Six of these trim plates a year, please: one for the outer side of each shin on a show figure. The plate is decoration and carries no load, but visitors stand close to it.

It lies on the flat flank of a painted plastic shell. Measure u back from the flank's front edge and v up from the shell's lower end. The flat runs from u = 0 to 74; below v = 135 the shell's rear edge slopes in, to u = 48 at v = 70. The shell has two 3.4 mm holes, at (40, 103) and (23, 189), for M3 button screws with nuts behind.

Above sits another metal plate, whose lower edge runs from (14, 236) to (64, 206). The two should read as a pair with an even gap between them.

The same plate must fit left and right legs. It gets wiped, and sometimes kicked in transport.

The surface is flat, so the plate can be flat too: 1.21 mm aluminium sheet, cut by laser in one step. Without bends or countersinks it has no wrong side, and turned over it fits the other leg.

The outline is a four-sided blade, about 52 mm wide and 152 mm tall. It starts 14 mm behind the flank's front edge and stays short of the rear one, by 8 mm at its upper corner and 5 mm at its lower one. Its top edge slopes like the neighbour's lower edge and lies 9 to 10 mm below it, which makes a nearly even gap. The corners are rounded to 4 mm so that they don't catch a cloth or a hand.

Two 3.4 mm holes match the shell's. 5052 anodises well; tumbling first takes off the laser's burr.

CAD program (CadQuery, mm):

```python
"""Lower calf plate."""

import cadquery as cq

PLATE_T = 1.21
CORNER_R = 4


def side_plate_holes(corners):
    low, high = min(corners, key=lambda c: c[1]), max(corners, key=lambda c: c[1])
    middle = [sum(c[k] for c in corners) / len(corners) for k in (0, 1)]
    return [(round(0.45 * middle[0] + 0.55 * c[0]), round(0.45 * middle[1] + 0.55 * c[1])) for c in (low, high)]


corners = [(14, 80), (44, 70), (66, 196), (14, 226)]

plate = (
    cq.Workplane("XY")
    .polyline(corners).close()
    .extrude(PLATE_T)
    .edges("|Z").fillet(CORNER_R)
    .faces(">Z").workplane(origin=(0, 0, 0))
    .pushPoints(side_plate_holes(corners))
    .hole(3.4)
)

result = plate
```
